- Joins a gas strut to the underside of a mower's service hatch, a 2 mm steel plate.
- Strut pin: a shoulder screw with an M6 thread, its axis parallel to the hinge. It stands 228 mm from the hinge's axis, measured along the hatch, and 17.7 mm below the hatch's underside.
- The pin's shoulder is 16 mm long, with the strut in its middle. This part begins at the shoulder's end, on the side away from the hatch's centre. The opening's edge is 16 mm further out and must be cleared by 5 mm.
- Behind the pin, the opening's rear edge is 32 mm away.
- Load: 80 N from the strut. If someone leans on the open hatch with 100 N, about 850 N pulls the pin toward the hinge, almost parallel to the plate.
- 40 a year.

The strut always pulls or pushes nearly along the hatch, 17.7 mm below it. So the lug has to spread a tilting load into a thin plate, and it needs length more than height.

I cut it by laser from 8 mm S235, then drill and tap it. Eight millimetres give the M6 screw eight turns of thread without a nut, and leave 8 mm to the opening's edge.

The foot is 108 mm long: 18 mm behind the pin and 90 mm toward the hinge. The tilting moment is 850 × 17.7 = 15 N m, and the long foot spreads it over the 2 mm plate. The lug tapers to 4 mm at its front end, so the stiffness fades out gradually.

Round the thread the eye has a 9 mm radius. The strut pulls 12 mm beside the lug's middle, which bends it sideways with 10 N m. At the pin, less the thread's hole, the section is about 21 × 8 mm, or 221 mm³: 46 MPa.

The model, in build123d:

```python
"""Hatch lug. Lengths along the hatch count from 62 mm in front of the hinge's axis, and heights from 0.3 mm above the hatch's underside."""

from math import acos, atan2, cos, hypot, sin
from build123d import *

LEDGE_W = -3.2
SEAL_SHUT = 2.9
HATCH_W = LEDGE_W + SEAL_SHUT
STRUT_HEAD = (290, -18)
LUG_T = 8
HATCH_LUG_U = (200, 308)


def belt_line(circles):
    """The straights of a taut loop round circles (u, v, radius), listed anticlockwise: start, end and outward angle of each."""
    runs = []
    for (u0, v0, r0), (u1, v1, r1) in zip(circles, circles[1:] + circles[:1]):
        out = atan2(v1 - v0, u1 - u0) - acos((r0 - r1) / hypot(u1 - u0, v1 - v0))
        runs.append(((u0 + r0 * cos(out), v0 + r0 * sin(out)), (u1 + r1 * cos(out), v1 + r1 * sin(out)), out))
    return runs


def hull(circles, plane=Plane.XY):
    """The outline round circles (u, v, radius), listed anticlockwise; a radius of 0 is a sharp corner."""
    runs = belt_line(circles)
    with BuildSketch(plane) as outline:
        with BuildLine():
            for (start, end, out), (following, _, _), (_, _, radius) in zip(runs, runs[1:] + runs[:1], circles[1:] + circles[:1]):
                Line(start, end)
                if radius:
                    TangentArc(end, following, tangent=(-sin(out), cos(out)))
        make_face()
    return outline.sketch


def strut_lug(pin, *corners):
    """The thread for the strut's pin is at the origin."""
    with BuildPart() as lug:
        extrude(hull([(0, 0, 9), *[(u - pin[0], w - pin[1], 0) for u, w in corners]], Plane.YZ), LUG_T, dir=(1, 0, 0))
        with Locations(Plane.YZ):
            Hole(3)
    return lug.part


result = strut_lug(STRUT_HEAD, (HATCH_LUG_U[1], HATCH_W), (HATCH_LUG_U[0], HATCH_W), (HATCH_LUG_U[0], HATCH_W - 4))
```
